When the ship rolls, a 2400 kg vehicle comes up between two side guides and leans on one of them. Please design that guide; one shape serves both sides.

It lies in one plane. Take x along the hull from the middle, and y up from the centre line of its low bar. Two welded-steel plates, 12 mm thick, hold it at x = ±1240, from y = 400 up to 630. A third plate holds the low bar at x = 0, and will be cut to fit.

The worst push is 4.1 kN square to the low bar, halfway between a leg and the middle plate. The hull's plastic skin slides along the guide, so there must be no edges or corners. It stands in spray and is dipped in the sea. Four a year.

A round pipe bent to a U gives the skin no edge anywhere, and needs no joint between legs and bar. S355 welds to the steel plates and is painted with them.

The pipe is 60.3 × 4 mm. If the low bar is taken as simply supported over 1240 mm, the push bends it with 4100 × 1.24 / 4 = 1270 N m. The section modulus is 9340 mm³, so it sees 136 MPa of 355. The rest is margin for knocks, which the static figure leaves out.

The legs' centre lines stand 2480 mm apart and run up to y = 630, the top of the side plates. The two bends have a centre-line radius of 220 mm, 3.6 times the diameter, and turn bar into leg without a corner that could catch the hull.

A steel disc 5 mm thick closes each end of the pipe, flush at y = 630. Through open ends sea water would run in, stay in the low bar and rust the 4 mm wall from inside, where no paint reaches. The discs are 52 mm across, in a bore of 52.3 mm, and their top edge is bevelled by 3 mm for the weld. They are welded tight all round and ground flush before the guide is welded to its plates.

CAD program (build123d, mm):

```python
"""Guide. A U of tube in its own plane: x along the hull, y up the legs from the low bar."""

from build123d import *

GUIDE_X = 1240
GUIDE_TUBE_D = 60.3
GUIDE_TUBE_WALL = 4
GUIDE_BEND = 220
GUIDE_DROP = 630
GUIDE_CAP = 5  # a disc in each end keeps the sea out
X = Vector(1, 0, 0)
Y = Vector(0, 1, 0)

with BuildPart() as part:
    with BuildLine() as path:
        FilletPolyline((-GUIDE_X, GUIDE_DROP), (-GUIDE_X, 0), (GUIDE_X, 0), (GUIDE_X, GUIDE_DROP), radius=GUIDE_BEND)
    with BuildSketch(Plane((-GUIDE_X, GUIDE_DROP, 0), X, -Y)):
        Circle(GUIDE_TUBE_D / 2)
        Circle(GUIDE_TUBE_D / 2 - GUIDE_TUBE_WALL, mode=Mode.SUBTRACT)
    sweep(path=path.line)
    # The discs are drawn as welded: flush with the ends, and one with the wall to its middle
    with Locations(*((s * GUIDE_X, GUIDE_DROP - GUIDE_CAP / 2, 0) for s in (1, -1))):
        Cylinder((GUIDE_TUBE_D - GUIDE_TUBE_WALL) / 2, GUIDE_CAP, rotation=(90, 0, 0))

result = part.part
```
